A robot's floor track needs a long member under each of its two guide rails, 240 a year. It rests on five foot plates at 1,290 mm pitch and closes at both ends against 20 mm caps whose outer faces are 6,000 mm apart. The rail's pad lies 150 mm above the foot plates; M8 rail screws, threaded into that pad every 80 mm from 40 mm either side of mid-length, need room for the tap below. A sheet skirt lies 50 mm outboard of the rail's centre line and is held by M6 screws 120 mm above the foot plates, at 750 and 2,250 mm either side of mid-length and 600 mm to each side of those points. Inboard, a gear passes 54 mm from the centre line. An emergency stop presses one side down with 62 kN.

Bending between the feet decides the section. With 62 kN midway along 1,290 mm and pinned ends, the moment is 62 × 1.29 / 4 = 20 kN m. A 100 × 150 × 8 mm tube, less its screw holes, has a section modulus of about 134 cm³, so it sees about 150 MPa. S235 carries that, and the tube fills the height and reaches the skirt without packing.

The tube is sawn to 5,960 mm, which leaves 20 mm at each end for the caps. The top wall has 72 holes of 9 mm at 80 mm pitch, so that the M8 tap can run out below the pad. The outboard wall has twelve M6 threads for the skirt, and its 8 mm thickness gives them more than one diameter of engagement. Both walls are drilled from outside, and the lower wall stays whole.

The model, in build123d:

```python
"""Side beam."""

from build123d import *

CLEAR = {4: 4.5, 6: 6.6, 8: 9, 10: 11, 12: 13.5, 16: 17.5, 20: 24}
BED_L = 6000
BED_Y = BED_L / 2
FOOT_T = 20
FOOT_Z = 30
BEAM_W, BEAM_H, BEAM_WALL, BEAM_R = 100, 150, 8, 16  # EN 10219 tube
BEAM_Z = FOOT_Z + FOOT_T
CAP_T = 20
BEAM_L = BED_L - 2 * CAP_T
RAIL_L = 1920
RAIL_PITCH = 80
RAIL_COUNT = 3
COVER_L = 1500
SKIRT_SCREW_Z = 170
SKIRT_SCREW_PITCH = 600


def spaced(count, pitch, middle=0):
    return [middle + (k - (count - 1) / 2) * pitch for k in range(count)]


COVER_YS = spaced(BED_L // COVER_L, COVER_L, BED_Y)
SKIRT_SCREW_YS = [y for middle in COVER_YS for y in spaced(3, SKIRT_SCREW_PITCH, middle)]
RAIL_SCREW_YS = spaced(RAIL_COUNT * RAIL_L // RAIL_PITCH, RAIL_PITCH, BED_Y)
RIGHT = (0, 90, 0)

with BuildPart() as beam:
    with BuildSketch(Plane.XZ):
        with Locations((0, BEAM_H / 2)):
            RectangleRounded(BEAM_W, BEAM_H, BEAM_R)
            RectangleRounded(BEAM_W - 2 * BEAM_WALL, BEAM_H - 2 * BEAM_WALL, BEAM_R - BEAM_WALL, mode=Mode.SUBTRACT)
    extrude(amount=BEAM_L / 2, both=True)
    with Locations(*[(0, y - BED_Y, BEAM_H) for y in RAIL_SCREW_YS]):  # room for the tap under each rail screw
        Hole(CLEAR[8] / 2, 2 * BEAM_WALL)
    with Locations(*[Location((BEAM_W / 2, y - BED_Y, SKIRT_SCREW_Z - BEAM_Z), RIGHT) for y in SKIRT_SCREW_YS]):
        Hole(6 / 2, 2 * BEAM_WALL)

result = beam.part
```
